Wrist cables, a bundle about 10 mm thick, pass through the middle of a greased robot joint, and something must keep grease and turning gears away from them. The part is fixed to the turning forearm side, where a 28 mm bore with an O-ring and three M4 threads on a 40 mm circle take it; that mounting face is the datum. A gear with a 29 mm bore spins around it at up to 1,500 rpm. A lip seal for a 28 mm shaft, fixed in the housing, sits 103 to 110 mm from the datum. The housing bore beyond it is 32 mm wide and ends at 120, where an open room begins. The joint turns ±180 degrees at up to 41 rpm. 400 a year.

The seal and the gear fix the outside: 27.96 mm, a sliding fit in the 28 mm bore, with 0.5 mm to the spinning gear. A lip running on it asks for a smooth track, so the part is turned from C45 bar and ground there. At 41 rpm the lip slides at only 0.06 m/s, so the track stays unhardened.

A 22 mm bore leaves a 3 mm wall, and the 10 mm bundle fills only a fifth of it, so the cables can twist freely.

The tube reaches 120 mm from the mounting face, 10 past the seal. Its end tapers at 20 degrees, 1.4 mm a side, to open the lip during assembly instead of cutting it. The taper starts at 116 mm, clear of the lip's track.

A flange of 49 mm by 4 covers the O-ring and holds the three screws, whose heads sit just inside its edge.

CAD program (build123d, mm):

```python
"""J4 cable tube."""

import math
from typing import NamedTuple
from build123d import *

X, Y, Z = "X", "Y", "Z"  # a sketch across X has the coordinates (y, z), across Y (x, z), across Z (x, y)
O = (0, 0)
CUT = Mode.SUBTRACT
ASIDE = Mode.PRIVATE


def polar(radius, angle, centre=O):
    return (centre[0] + radius * math.cos(math.radians(angle)), centre[1] + radius * math.sin(math.radians(angle)))


def ring(d, count, start=0.0, centre=O):
    return [polar(d / 2, start + 360 * k / count, centre) for k in range(count)]


PLAY = 0.04
CLEARANCE = {3: 3.4, 4: 4.5, 5: 5.5, 6: 6.6, 8: 9, 10: 11, 12: 13.5}
J4_TUBE_SCREWS = ring(40, 3)
J4_TUBE_D = 28
J4_TUBE_BORE = 22


def point(axis, at, h):
    return Vector({X: (h, *at), Y: (at[0], h, at[1]), Z: (*at, h)}[axis])


def across(axis, h):
    return {X: Plane.YZ.offset(h), Y: Plane.XZ.offset(-h), Z: Plane.XY.offset(h)}[axis]


def outline(*corners):
    """A polygon; a third number rounds that corner."""
    edges, ends = [], []
    for before, corner, after in zip(corners[-1:] + corners[:-1], corners, corners[1:] + corners[:1]):
        p = Vector(corner[:2])
        a, b = ((Vector(q[:2]) - p).normalized() for q in (before, after))
        r, half = corner[2] if len(corner) > 2 else 0, math.radians(a.get_angle(b)) / 2
        ends.append([p + way * (r / math.tan(half)) for way in (a, b)])
        if r:
            edges.append(Edge.make_three_point_arc(ends[-1][0], p + (a + b).normalized() * (r / math.sin(half) - r), ends[-1][1]))
    edges += [Edge.make_line(a[1], b[0]) for a, b in zip(ends, ends[1:] + ends[:1]) if (a[1] - b[0]).length > 1e-6]
    return upward(Face(Wire(edges)))


def upward(face):
    return face if face.normal_at().Z > 0 else -face


def wrap(*circles):
    """The outline of a band laid anticlockwise round circles (u, v, r); a negative r is a hollow of the outline."""
    spans = []
    for a, b in zip(circles, circles[1:] + circles[:1]):
        angle = math.degrees(math.atan2(b[1] - a[1], b[0] - a[0]) - math.acos((a[2] - b[2]) / math.dist(a[:2], b[:2])))
        spans.append((angle, polar(a[2], angle, a), polar(b[2], angle, b)))
    edges = []
    for circle, (came, _, start), (goes, end, onward) in zip(circles, spans[-1:] + spans[:-1], spans):
        sweep = (goes - came) % 360 if circle[2] > 0 else -((came - goes) % 360)
        edges += [Edge.make_three_point_arc(start, polar(circle[2], came + sweep / 2, circle), end), Edge.make_line(end, onward)]
    return upward(Face(Wire(edges)))


def slot(a, b, width):
    return wrap((*a, width / 2), (*b, width / 2))


def feature(solids, mode):
    if mode != ASIDE:
        add(solids, mode=mode)
    return solids[0]


def pad(sketches, axis, start, end, draft=0.0, mode=Mode.ADD, edge=0.0):
    """Extrudes sketches along the axis; draft narrows them toward the end, and edge rounds the end's rim."""
    frame, rise, solids = across(axis, start), Vector(0, 0, abs(end - start)), []
    for sketch in sketches if isinstance(sketches, list) else [sketches]:
        for face in sketch.faces():
            solid = Solid.extrude_taper(upward(face), rise, draft) if draft else Solid.extrude(face, rise)
            if edge:
                solid = solid.fillet(edge, max(solid.faces(), key=lambda f: abs(f.center().Z)).edges())
            solids.append(frame.location * (solid if frame.z_dir.dot(point(axis, O, end - start)) * solid.center().Z > 0 else solid.mirror(Plane.XY)))
    return feature(solids, mode)


def spin(profile, axis=Z, at=O, mode=Mode.ADD):
    """Revolves a profile of (radius, height, corner radius)."""
    plane = Plane(point(axis, at, 0), x_dir={X: (0, 0, -1), Y: (0, 0, -1), Z: (1, 0, 0)}[axis], z_dir={X: (0, -1, 0), Y: (1, 0, 0), Z: (0, -1, 0)}[axis])
    return feature([Solid.revolve(plane * outline(*profile), 360, Axis(plane.origin, point(axis, O, 1)))], mode)


class Cut(NamedTuple):
    """One machined feature. The tool comes along the axis, meets the work at top and stops at floor."""
    kind: str
    name: str
    axis: str
    at: object
    d: float
    top: float
    floor: float
    core: float = 0
    pitch: float = 0

    @property
    def out(self):
        return 1 if self.top > self.floor else -1


def drilled(name, axis, at, d, top, floor):
    return Cut("drill", name, axis, at, d, top, floor)


LEAD_IN = 0.6


def machine(cuts):
    """Takes the machined features out of the piece in hand."""
    for c in cuts:
        r, top = c.d / 2, c.top
        if c.kind == "face":
            pad([upward(Face(p.outer_wire().offset_2d(r))) for p in c.at], c.axis, c.floor, top, mode=CUT)
            continue
        if c.kind == "contour":
            pad([slot(*p, c.d) if isinstance(p, list) else upward(Face(p.outer_wire().offset_2d(r))) for p in c.at], c.axis, c.floor, top, mode=CUT)
            continue
        profile = [(0, top), (r, top), (r, c.floor), (0, c.floor)]
        if c.kind == "seat":
            profile[1:2] = [(r + LEAD_IN, top), (r, top - c.out * LEAD_IN)]
        if c.kind == "mouth":
            profile[1] = (r + LEAD_IN, top)
        if c.kind == "spigot":
            profile = [(r - LEAD_IN, top), (c.core / 2, top), (c.core / 2, c.floor), (r, c.floor), (r, top - c.out * LEAD_IN)]
        if c.kind == "drill":
            profile[-1] = (0, c.floor - c.out * 0.6 * r)
        if c.kind in ("tap", "ream"):
            bit, end = pilot_hole(c)
            profile[-1:] = [(bit / 2, c.floor), (bit / 2, end), (0, end - c.out * 0.3 * bit)]
        add([spin(profile, c.axis, p, ASIDE) for p in c.at], mode=CUT)


def pilot_hole(c):
    """The drill that goes before a tap or reamer, and where its full diameter ends."""
    return (c.d - c.pitch, c.floor - c.out * 2 * c.pitch) if c.kind == "tap" else (c.d - 0.25, c.floor - c.out)


class Turned(NamedTuple):
    """A round piece from the height start: its outside and its bore as steps (diameter, height reached)."""
    start: float
    outside: tuple
    bore: tuple = ()
    edge: float = 0.5
    nose: float = 0  # a 20 degree cone at the far end, so much a side, leads it into a lip seal or a seat
    grooves: tuple = ()  # square, inside or outside: (diameter at the mouth, diameter at the floor, from, to)


def contour(shape, inside=False):
    """The steps as (radius, height), with a chamfer on every edge."""
    steps, s, z, points = (shape.bore if inside else shape.outside), (-1 if inside else 1), shape.start, []
    air = 1000 if inside else 0
    for before, (d, end), after in zip([air, *(d for d, _ in steps)], steps, [*(d for d, _ in steps[1:]), air]):
        low, high = (min(shape.edge, s * (d - other) / 4) * (d > 0) for other in (before, after))
        points += [(d / 2, z + 1)] if 0 < low < 0.1 else [(d / 2 - s * low, z), (d / 2, z + low)] if low > 0 else [(d / 2, z)]
        points += [(d / 2, end - 2 * high)] if 0 < high < 0.27 else [(d / 2, end - high), (d / 2 - s * high, end)] if high > 0 else [(d / 2, end)]
        z = end
    if shape.nose and not inside:
        points[-2:] = [(d / 2, z - shape.nose / math.tan(math.radians(20))), (d / 2 - shape.nose, z)]
    return points or [(0, shape.start), (0, shape.outside[-1][1])]


def lathe(shape, mode=Mode.ADD):
    return spin(contour(shape) + contour(shape, True)[::-1], mode=mode)


J4_TUBE = Turned(-4, ((49, 0), (J4_TUBE_D - PLAY, 120)), ((J4_TUBE_BORE, 120),), 0.8, 1.4)
J4_TUBE_CUTS = [drilled("screw holes", Z, J4_TUBE_SCREWS, CLEARANCE[4], -4, 1)]
shape = J4_TUBE
cuts = J4_TUBE_CUTS

with BuildPart() as part:
    lathe(shape)
    for mouth, floor, start, end in shape.grooves:
        spin([(mouth / 2, start), (floor / 2, start), (floor / 2, end), (mouth / 2, end)], mode=CUT)
    machine(cuts)

result = part.part
```
